A 5 mm steel rod runs from a cabinet's lock to a crank at the back, and needs a bearing close to the crank. The rod's axis is 16 mm below the underside of the cabinet's roof. Two 4 mm rivets hold the bearing to the roof, 14 mm either side of the axis and 8 mm in front of the bearing's rear face; the rod's bend begins 2 mm behind that face. The rod's front end is already flattened to 2 x 9.8 mm, and the bearing has to go on over it. A drawer's rim passes 40 mm below the roof. If the lock is forced by hand, the crank pushes back with about 55 N. 1,000 a year, unheated garage.

Sheet this thin could be worked round the crank's bends as well, but the bearing is to go on over the flattened end. That settles the hole: a 5.4 mm circle for the rod, crossed by an upright slot 11.5 mm high and 4 mm wide. The 9.8 x 2 mm flat passes through the slot. The round rod can't drop through it, since it is 5 mm thick. It has 0.2 mm to either side in the circle, but 0.3 mm up and down, where it comes to bear on the corners between circle and slot.

The rest is a small angle of 1.2 mm DC01 with one bend. A 16 mm foot takes the two rivets, and a 25 mm leg hangs down, 15 mm clear of the drawer's rim. It is 46 mm wide, and the crank's 55 N acts in the leg's own plane, where thin sheet is stiff.

It is laser cut, folded, tumbled to take the burr off the bearing edge, and zinc plated, as powder would take up much of the clearance.

CAD program (FreeCAD, mm):

```python
"""Rod bracket."""

import math

import FreeCAD as App
import Part
from FreeCAD import Vector

LIGHT = 1.2
RIVET_HOLE = 4.3
RAIL = 32
ROD_D = 5
BRACKET_W = 46
BRACKET_H = 25
BRACKET_FOOT = 16
BRACKET_RIVETS = (-14, 14)

# A folded sheet, centred on the plane. The inside radius is LIGHT.
y0 = -BRACKET_W / 2
bend = Vector(2 * LIGHT, y0, -2 * LIGHT)
diagonal = Vector(-math.sqrt(0.5), 0, math.sqrt(0.5))

p1 = Vector(BRACKET_FOOT, y0, 0)
p2 = Vector(2 * LIGHT, y0, 0)
p3 = Vector(0, y0, -2 * LIGHT)
p4 = Vector(0, y0, -BRACKET_H)
p5 = Vector(LIGHT, y0, -BRACKET_H)
p6 = Vector(LIGHT, y0, -2 * LIGHT)
p7 = Vector(2 * LIGHT, y0, -LIGHT)
p8 = Vector(BRACKET_FOOT, y0, -LIGHT)

profile = Part.Wire([
    Part.makeLine(p1, p2),
    Part.Arc(p2, bend + diagonal * (2 * LIGHT), p3).toShape(),
    Part.makeLine(p3, p4),
    Part.makeLine(p4, p5),
    Part.makeLine(p5, p6),
    Part.Arc(p6, bend + diagonal * LIGHT, p7).toShape(),
    Part.makeLine(p7, p8),
    Part.makeLine(p8, p1),
])
bracket = Part.Face(profile).extrude(Vector(0, BRACKET_W, 0))

rivets = [
    Part.makeCylinder(RIVET_HOLE / 2, LIGHT, Vector(BRACKET_FOOT / 2, y, -LIGHT))
    for y in BRACKET_RIVETS
]

rod = Vector(0, 0, -RAIL / 2)
rod_hole = Part.makeCylinder(ROD_D / 2 + 0.2, LIGHT, rod, Vector(1, 0, 0))

slot_r = (ROD_D - 1) / 2
slot_c = 1.5 * ROD_D / 2
s1 = rod + Vector(0, slot_r, -slot_c)
s2 = rod + Vector(0, slot_r, slot_c)
s3 = rod + Vector(0, -slot_r, slot_c)
s4 = rod + Vector(0, -slot_r, -slot_c)
slot = Part.Wire([
    Part.makeLine(s1, s2),
    Part.Arc(s2, rod + Vector(0, 0, slot_c + slot_r), s3).toShape(),
    Part.makeLine(s3, s4),
    Part.Arc(s4, rod + Vector(0, 0, -slot_c - slot_r), s1).toShape(),
])
rod_slot = Part.Face(slot).extrude(Vector(LIGHT, 0, 0))

result = bracket.cut(rivets).cut(rod_hole).cut(rod_slot).removeSplitter()
Part.show(result)
```
